Four bolts hold the loop handle of a floor scrubber to its plastic console, and they lean by 12° so that a straight driver can reach them; this part gives each M8 bolt head, 13 mm across, a square seat. It lies on the end of a steel sleeve, 20 mm outside, 10.5 mm in bore and 8 mm long, set flush in the console's wall, and from that end as datum the bolt's axis crosses the sleeve's axis 4 mm down. The bolt is 25 mm long, must keep at least 10 mm of thread in the handle beyond the sleeve, and is tightened to about 8 kN; the place is dry, and 6,000 are needed a year.

The seat has to turn a flat sleeve end into a face tilted by 12°. A slice of 25 mm round bar does it: one cut square, the other mitred by 12°, in aluminium 6061-T6, which saws quickly and needs no coating here.

The hole is 9 mm and is drilled square to the mitred face. Because the bolt crosses the sleeve's axis 4 mm below the washer, the hole comes out about 1.7 mm off centre, toward the thin side.

On its axis the washer is 4.5 mm thick, and it runs from 1.8 to 7.2 mm at the edges. Under the bolt head at least 2.8 mm remains. Washer and sleeve use up 12.4 mm of the bolt, which leaves 12.6 mm for the thread.

The head bears on π / 4 × (13² − 9²) = 69 mm², so 8 kN presses with 116 MPa, less than half the alloy's yield strength.

The model, in build123d:

```python
"""Handle washer. A taper washer"""

import math
from build123d import *

def sin(degrees):
    return math.sin(math.radians(degrees))


CONSOLE_WALL = 8
BOLT_LEAN = 12
TAPER_D = 25
TAPER_T = 4.5


def rod(d, start, end):
    start, end = Vector(start), Vector(end)
    return Solid.make_cylinder(d / 2, (end - start).length, Plane(start, z_dir=end - start))


def bores(places, d, depth):
    """Tools for holes that start just above each place and go down its z axis."""
    return [place * rod(d, (0, 0, 1), (0, 0, -depth)) for place in places]


TAPER_FACE = Pos(0, 0, TAPER_T) * Rot(0, BOLT_LEAN, 0) * Pos((TAPER_T + CONSOLE_WALL / 2) * sin(BOLT_LEAN), 0, 0)

with BuildPart() as taper:
    with BuildSketch():
        Circle(TAPER_D / 2)
    extrude(amount=2 * TAPER_T)
    split(bisect_by=Plane(TAPER_FACE), keep=Keep.BOTTOM)
    add(bores([TAPER_FACE], 9, 2 * TAPER_T), mode=Mode.SUBTRACT)

result = taper.part
```
